- Carries the two spindle bearings of a tube chuck that turns at 100 r/min.
- Bearings: 100 x 150 x 24 mm angular contact, with spacers of 52 mm between them, so the stack is 100 mm long.
- Datum: front face of an upright plate 19.6 mm thick. The plate has a bore of 190.04 mm and eight M10 threads on a 214 mm circle. The spindle enters from the front.
- The bearing stack runs from 20 mm ahead of that face to 80 mm behind it.
- A cap of 190 mm closes each end, with six M6 screws on a 170 mm circle. The caps must clamp the outer rings.
- Load: 2.1 kN along the axis, either way, when the tube is braked.
- Oil drips behind the plate; dust in front.
- 120 needed yearly.

Both bearings must share one axis with the plate's bore. I turn the housing from S355 hollow bar and cut both bearing seats and the outside in one set-up.

The bore is 150 mm straight through, so one pass makes both seats. The body is 190 mm across and enters the plate with 0.04 mm of play. Its 20 mm wall leaves 7 mm of metal on each side of the M6 cap threads.

A flange of 240 x 20 mm bears on the plate's front. Eight M10 screws share 2.1 kN, about 260 N each. Their 16 mm heads clear the 190 mm cap by 4 mm.

The housing is 0.1 mm shorter than its stack, so the rear cap meets the outer ring first and nips it. One fixed length won't do: each bearing may be up to 0.2 mm narrow, which can bring the stack down from 100 to 99.6 mm, and a housing of 99.9 mm would then leave the rings 0.3 mm loose. So I measure each stack over its outer rings and spacer before its housing is turned, and face the rear end to 0.1 mm less in the set-up that cuts the seats. That gives housings of 99.5 to 99.9 mm; the program draws the one for a nominal stack. Housing and stack are marked as a pair. New bearings are measured too: for a shorter stack the end is faced again, and for a longer one a shim of the difference goes under the rear cap.

The part in build123d (millimetres):

```python
"""Bearing housing. Its rear end is faced to 0.1 less than its own measured stack of bearings and spacer, so that the
rear cap nips them; drawn here for the nominal stack of 100.

z points forward along the spindle; the front face of the upright plate lies at z = -50.
"""

import math
from build123d import *

PLATE = 20
BEARING = (100, 150, 24)  # 7020
HOUSING_D, HOUSING_Z, HOUSING_FLANGE = 190, (-130, -30), 240
HOUSING_CIRCLE = 214
CAP_CIRCLE = 170
PITCH = {3: 0.5, 4: 0.7, 5: 0.8, 6: 1, 8: 1.25, 10: 1.5, 12: 1.75, 16: 2, 20: 2.5}
CLEAR = {3: 3.4, 4: 4.5, 5: 5.5, 6: 6.6, 8: 9, 10: 11, 12: 13.5, 16: 17.5}
CENTRE = [(0, 0)]
CUT = Mode.SUBTRACT


def polar(r, degrees):
    return r * math.cos(math.radians(degrees)), r * math.sin(math.radians(degrees))


def circle_of(d, count, start=0, about=(0, 0)):
    return [(about[0] + x, about[1] + y) for x, y in (polar(d / 2, start + 360 * k / count) for k in range(count))]


def drum(d, span, at=CENTRE, plane=Plane.XY, mode=Mode.ADD):
    """Cylinders at the points of a plane, between two levels along its normal."""
    with Locations(*[plane.location * Pos(u, v, sum(span) / 2) for u, v in at]):
        Cylinder(d / 2, abs(span[1] - span[0]), mode=mode)


def holes(at, d, span, plane=Plane.XY):
    drum(d, span, at, plane, CUT)


def tapped(at, m, span, plane=Plane.XY):
    """Blind threads from the first level to the second; the core hole runs three pitches further."""
    holes(at, m, span, plane)
    holes(at, round(m - PITCH[m] + 0.01, 1), (span[0], span[1] + math.copysign(3 * PITCH[m], span[1] - span[0])), plane)


def turned(profile, mode=Mode.ADD):
    """Revolves points (radius, z) about z."""
    with BuildSketch(Plane.XZ) as section:
        Polygon(*profile, align=None)
    revolve(section.sketch, Axis.Z, mode=mode)


HOUSING_SCREWS, CAP_SCREWS = circle_of(HOUSING_CIRCLE, 8, 22.5), circle_of(CAP_CIRCLE, 6)

a, b, r, o, f = HOUSING_Z[0] + 0.1, HOUSING_Z[1], BEARING[1] / 2, HOUSING_D / 2, HOUSING_FLANGE / 2
with BuildPart() as part:
    turned([(r, a), (o - 1, a), (o, a + 1), (o, b - PLATE), (f, b - PLATE), (f, b - 1), (f - 1, b), (r + 1, b), (r, b - 1)])
    holes(HOUSING_SCREWS, CLEAR[10], (b - PLATE, b))
    tapped(CAP_SCREWS, 6, (a, a + 13))
    tapped(CAP_SCREWS, 6, (b, b - 13))

result = part.part
```
